A toy rover's camera looks out through this front window, which also hides it and takes a 50 N rearward knock; 30,000 are needed a year. Measured in millimetres from the floor midway between the wheels (x forward, y sideways, z up), the camera turns about x 50, z 58, from 10° down to 60° up, and sweeps a 26 mm radius; the roof housing behind ends on a line from x 37.2, z 112 to x 30.7, z 74, is 60 wide and about 107 high there, and sends a 27 mm wide tongue forward to x 41.4 at the crest. Shoulder walls at y ±31 reach down only to z 76.3 behind x 46, screw bosses with 2.1 mm holes face down at x 39, y ±38, z 76, ribs at y ±6 cradle a lower edge at x 75, z 25, flat lands behind the front lamps reach back to about x 82 at y ±30, and the tub's U-shaped nose opening at x 74, 61.7 wide with its bottom at z 28.3, must be closed.

The window must be clear enough for a camera and tough enough for a knock, so it is injection moulded in smoked polycarbonate, 1.8 mm thick. Its front bulges until the inner face lies over 31 mm ahead of the tilt axis, which clears the 26 mm sweep.

The sides close in by about 0.7° toward the front, so both mould halves draw fore and aft. The tabs' screw holes stand upright, across that draw, so each needs a small side core that pulls out upward. The rear edge follows the roof housing and its tongue with a 0.3 mm gap.

Two side tabs reach the shell's bosses. Their undersides lean, so each has a level seat for the screw's head. At 25 N a screw, bearing stress is 25 / (2.1 × 2.6) = 4.6 N/mm².

A sill under 2 mm thick runs forward from the lower edge along the nose opening's curve and closes it, stopping 0.4 mm behind the inside of the tub's wall. A fine U-shaped line, 0.3 mm deep, frames the front.

The model, in build123d:

```python
"""Dome."""

import math
from functools import cache
from build123d import *

FINE_DRAFT = 0.6
WALL = 2.2
SEAM_Z = 44
FLOOR_Z = 12
PLAN = [(85, 0), (85, 13), (85, 26), (84.5, 37), (83.5, 46), (79.5, 55), (71.5, 64.5), (57, 73.5), (37, 78.5), (18, 80), (0, 80.5)]  # a quarter of the body's outline at the seam between tub and shell
SHELL_ROWS = [(38, 85.2, 80.7, 0), (44, 85, 80.5, 0), (51, 84.6, 80.2, 0), (58, 83.4, 79.5, 0.3), (65, 81, 78, 1), (71, 77, 75.5, 2), (76, 72, 72, 3),
              (80.5, 65.5, 67, 3.6), (84, 57.5, 60, 4), (86.8, 47.5, 52.5, 4.5), (88.5, 37, 44, 4.5), (89, 25, 33, 4.5), (85.5, 13, 20, 0)]  # height, half length, half width, saddle between the shoulders
TUB_ROWS = [(50, 85.2, 80.7, 0), (44, 85, 80.5, 0), (37, 84.8, 80.2, 0), (30, 84.2, 78.8, 0), (24, 82.6, 75.5, 0), (19, 79, 69.5, 0), (15.3, 72.5, 60.5, 0), (13.3, 65, 51.5, 0), (12.4, 59, 44, 0), (FLOOR_Z, 54, 38, 0)]
SADDLE_Y = 42
CHANNEL_Y = 31.2
CHIN_Z = 28.3
CHIN_BEND = 46
CLEAR = 2.9
WELL = 5.6
CREST = [(0, 34), (30, 25), (56, 21), (69, 22.5), (78, 27.5), (82.5, 39), (83.5, 54), (81, 70), (74.5, 84.5), (65, 95.5), (51, 104), (28, 108), (0, 105), (-25, 99), (-43, 91.5), (-53, 84), (-56.5, 74), (-52, 62), (-30, 46)]
FOOT = [(10, 53), (30, 46), (45, 40.5), (52.5, 39.5), (57.5, 42), (60, 48), (60.5, 54.5), (59, 59.5), (56, 64), (50, 67.5), (42, 69.5), (26, 70.5), (6, 70.5), (-8, 70.5), (-16, 70), (-20, 68), (-21.5, 65), (-18.5, 61), (-7, 57)]
DOME_Y, DOME_FULL, DOME_TAPER, DOME_WALL = 30.6, 2.5, 0.0004, 1.8
DOME_JOINT, DOME_GAP = [(37.5, 112), (31, 74)], 0.3
DOME_EDGE = [(48, 73), (60, 67), (64, 56), (64.5, 44), (67, 34), (74, 27.5), (78, 19)]
TAB_Z, TAB_Y, TAB_W, TAB_T, DOME_TABS, ROOF_TABS = 76, 38, 9, 2, [39], [22, -11]
DOME_SEAT_Z = TAB_Z - TAB_T - 0.2  # the screws' heads under the dome's tabs
SILL_X, SILL_Y, SILL_TOP, SILL_PLAY = (63, 84), 30.5, 39, 0.4  # the sill between the dome and the tub's chin
SILL_FACES = (1.9, 1.7), (0, 0.5)  # how far its underside and its top lie outside the chin's curve, at the back and at the front
TONGUE_X, TONGUE_W, TONGUE_CORNER, TONGUE_Z = 41, 26, 3, 98  # the roof housing reaches into the dome at the crest
PANE_Y, PANE_Z, PANE_BEND, PANE_LINE = 22.5, 34, 52, (0.7, 0.3)  # the fine line round the dome's optical pane: wide, deep
LAMP_Y = 43.4
LAMP_X = 83.8
LAMP_TOE = 8
LAMP_LAND = 3.7
UP = (Align.CENTER, Align.CENTER, Align.MIN)
CUT, KEEP = Mode.SUBTRACT, Mode.INTERSECT


def slope(angle):
    return math.tan(math.radians(angle))


DOME_SCREWS, ROOF_SCREWS = ([(x, s * TAB_Y) for x in tabs for s in (-1, 1)] for tabs in (DOME_TABS, ROOF_TABS))


def posts(spots, d, root, tip, draft=FINE_DRAFT, mode=Mode.ADD):
    """Bosses or cored holes along z: d across at the tip, wider by their draft at the root."""
    high = abs(tip - root)
    with Locations(*[Location((x, y, root), (180 * (tip < root), 0, 0)) for x, y in spots]):
        if draft:
            Cone(d / 2 + high * slope(draft), d / 2, high, align=UP, mode=mode)
        else:
            Cylinder(d / 2, high, align=UP, mode=mode)


def holes(spots, d, start, end):
    posts(spots, d, start, end, 0, CUT)


def block(x0, x1, y0, y1, root, tip, corner=0, draft=FINE_DRAFT, mode=Mode.ADD, on=Plane.XY):
    """A rib, pad or pocket along z: the sizes hold at its tip, and it is wider by its draft at the root."""
    grow = abs(tip - root) * slope(draft)
    long, wide = abs(x1 - x0) + 2 * grow, abs(y1 - y0) + 2 * grow
    with BuildSketch() as base:
        RectangleRounded(long, wide, corner + grow) if corner else Rectangle(long, wide)
    solid = extrude(base.sketch, abs(tip - root), taper=draft, mode=Mode.PRIVATE)
    add(on.location * Location(((x0 + x1) / 2, (y0 + y1) / 2, root), (180 * (tip < root), 0, 0)) * solid, mode=mode)


@cache
def across(outline, half):
    """A side profile (x, z), drawn across the rover."""
    with BuildPart() as prism:
        with BuildSketch(Plane.XZ):
            Polygon(*outline, align=None)
        extrude(amount=half, both=True)
    return prism.part


def sunk(rings, depth, middle):
    """The same rings, depth below the surface that they span."""
    unit = lambda a, b: (b - a).normalized() if a != b else Vector()
    out = []
    for i, ring in enumerate(rings):
        before, after = rings[max(i - 1, 0)], rings[min(i + 1, len(rings) - 1)]
        normals = [(unit(ring[j - 1], p) + unit(p, ring[(j + 1) % len(ring)])).cross(unit(before[j], p) + unit(p, after[j])).normalized() for j, p in enumerate(ring)]
        out.append([p - n * depth * math.copysign(1, n.dot(p - middle)) for p, n in zip(ring, normals)])
    return out


def lofted(rings):
    marks = list(range(len(rings[0]) + 1))
    return Solid.make_loft([Wire([Edge.make_spline(ring, periodic=True, parameters=marks)]) for ring in rings])


@cache
def skin(upper, depth=0):
    """The upper or lower half of the rover's body as a plain solid, or the surface depth inside it. It runs a little past the seam."""
    rows, way = (SHELL_ROWS, 1) if upper else (TUB_ROWS, -1)
    half = PLAN + [(-x, y) for x, y in PLAN[-2::-1]]
    plan = half + [(x, -y) for x, y in half[-2:0:-1]]
    saddle = lambda y: math.cos(min(abs(y) / SADDLE_Y, 1) * math.pi / 2) ** 2
    rings = [[Vector(x * a / PLAN[0][0], y * b / PLAN[-1][1], z - dip * saddle(y * b / PLAN[-1][1])) for x, y in plan] for z, a, b, dip in rows]
    if depth:
        rings = sunk(rings, depth, Vector(0, 0, SEAM_Z))
        for k, z in ((0, rows[0][0] - way * depth / 4), (-1, rows[-1][0] - way * depth)):
            rings[k] = [Vector(p.X, p.Y, z) for p in rings[k]]
    return lofted(rings)


def quarter(angle, full):
    """A point of the unit curve between a circle (full = 2) and a square."""
    c, s = math.cos(math.radians(angle)), math.sin(math.radians(angle))
    r = (abs(c) ** full + abs(s) ** full) ** (-1 / full)
    return r * c, r * s


def horseshoe(deep, half, legs, full=DOME_FULL):
    """A U that opens toward +x."""
    bend = [(-deep * c, half * s) for c, s in (quarter(90 * k / 8, full) for k in range(-8, 9))]
    run = [legs * k / 10 for k in range(1, 11)]
    curve = Edge.make_spline([Vector(x, y) for x, y in [(x, -half) for x in run[::-1]] + bend + [(x, half) for x in run]])
    return Wire([curve, Edge.make_line((legs, half), (legs, -half))])


def chin(*sections):
    """The U in which the dome lies in the tub's nose, through sections (x, how much wider all round)."""
    return Solid.make_loft([Plane((x, 0, CHIN_BEND), (0, 0, 1), (1, 0, 0)) * horseshoe(CHIN_BEND - CHIN_Z + e, CHANNEL_Y - 0.35 + e, 30, 2.1) for x, e in sections])


@cache
def canopy(depth=0):
    """Dome and roof housing as one body, or the surface depth inside it."""
    narrow = lambda x: 1 - DOME_TAPER * x
    rings = []
    for c, s in (quarter(86 * k / 7, DOME_FULL) for k in range(-7, 8)):
        side = [(f[0] + c * (a[0] - f[0]), f[1] + c * (a[1] - f[1])) for a, f in zip(CREST, FOOT)]
        rings.append([Vector(x, DOME_Y * s * narrow(x), z) for x, z in side])
    if depth:
        rings = sunk(rings, depth, Vector(20, 0, 60))
        for k, way in ((0, -1), (-1, 1)):
            rings[k] = [Vector(p.X, way * (DOME_Y * s * narrow(p.X) - depth), p.Z) for p in rings[k]]
    return lofted(rings)


def lamp_plane(side, behind=0):
    """On the skin at the middle of a front lamp: z out, y up."""
    out = Vector(math.cos(math.radians(LAMP_TOE)), side * math.sin(math.radians(LAMP_TOE)))
    return Plane(Vector(LAMP_X, side * LAMP_Y, SEAM_Z) - out * behind, Vector(0, 0, 1).cross(out), out)


def level(plane):
    """The same place with z up, x across the lamp and y pointing into the body."""
    return Plane((plane.origin.X, plane.origin.Y, 0), plane.x_dir, (0, 0, 1))


def tongue(grow):
    with BuildPart() as prism:
        block(TONGUE_X - 14, TONGUE_X + grow, -TONGUE_W / 2 - grow, TONGUE_W / 2 + grow, DOME_JOINT[0][1], TONGUE_Z, TONGUE_CORNER + grow, 3)
    return prism.part


@cache
def dome_bounds():
    with BuildPart() as bounds:
        add(across((*DOME_JOINT, *DOME_EDGE, (100, DOME_EDGE[-1][1]), (100, DOME_JOINT[0][1])), 60))
        add(tongue(DOME_GAP), mode=CUT)
        for x, y in DOME_SCREWS:  # level seats for the screws' heads in the tabs' leaning undersides
            block(y - WELL / 2, y + WELL / 2, DOME_SEAT_Z - TAB_T, DOME_SEAT_Z, DOME_JOINT[1][0] - 1, x + TAB_W / 2 + 0.2, mode=CUT, on=Plane.YZ)
    return bounds.part


@cache
def pane_line():
    wide, deep = PANE_LINE
    with BuildPart() as line:
        for side, mode in ((1, Mode.ADD), (-1, CUT)):
            path = horseshoe(PANE_BEND - PANE_Z + side * wide / 2, PANE_Y + side * wide / 2, 62 - side, 2.1)
            add(Solid.extrude(Face(Plane((DOME_JOINT[1][0] - 1, 0, PANE_BEND), (0, 0, 1), (1, 0, 0)) * path), (60, 0, 0)), mode=mode)
        add(across(((0, 80), (55, 80), (70, 40), (70, 0), (0, 0)), 40), mode=CUT)  # on the front only
        add(canopy(deep), mode=CUT)
    return line.part


@cache
def dome_sill():
    """It carries the chin's curve back to the dome, and so shuts the nose. On the tub it would undercut the core, so it is the dome's"""
    with BuildPart() as sill:
        for grows, mode in zip(SILL_FACES, (Mode.ADD, CUT)):
            add(chin(*zip(SILL_X, grows)), mode=mode)
        block(-SILL_Y, SILL_Y, FLOOR_Z, SILL_TOP, *SILL_X, mode=KEEP, on=Plane.YZ)
        add(skin(False, WALL + SILL_PLAY), mode=KEEP)
        for s in (-1, 1):  # its corners clear the lands behind the lamps
            block(-15, 15, -9, LAMP_LAND - 0.25 + SILL_PLAY, FLOOR_Z, SEAM_Z + 8, mode=CUT, on=level(lamp_plane(s)))
    return sill.part


@cache
def dome_outside():
    with BuildPart() as outside:
        add(canopy())
        add(dome_sill())
        add(pane_line(), mode=CUT)
        block(-TAB_Y - TAB_W / 2, TAB_Y + TAB_W / 2, TAB_Z - 5, TAB_Z - 0.05, DOME_JOINT[1][0] - 2, DOME_TABS[0] + TAB_W / 2, on=Plane.YZ)
    return outside.part


with BuildPart() as dome:
    add(dome_outside())
    add(canopy(DOME_WALL), mode=CUT)
    add(dome_bounds(), mode=KEEP)
    holes(DOME_SCREWS, CLEAR, TAB_Z - 4, TAB_Z + 1)

result = dome.part
```
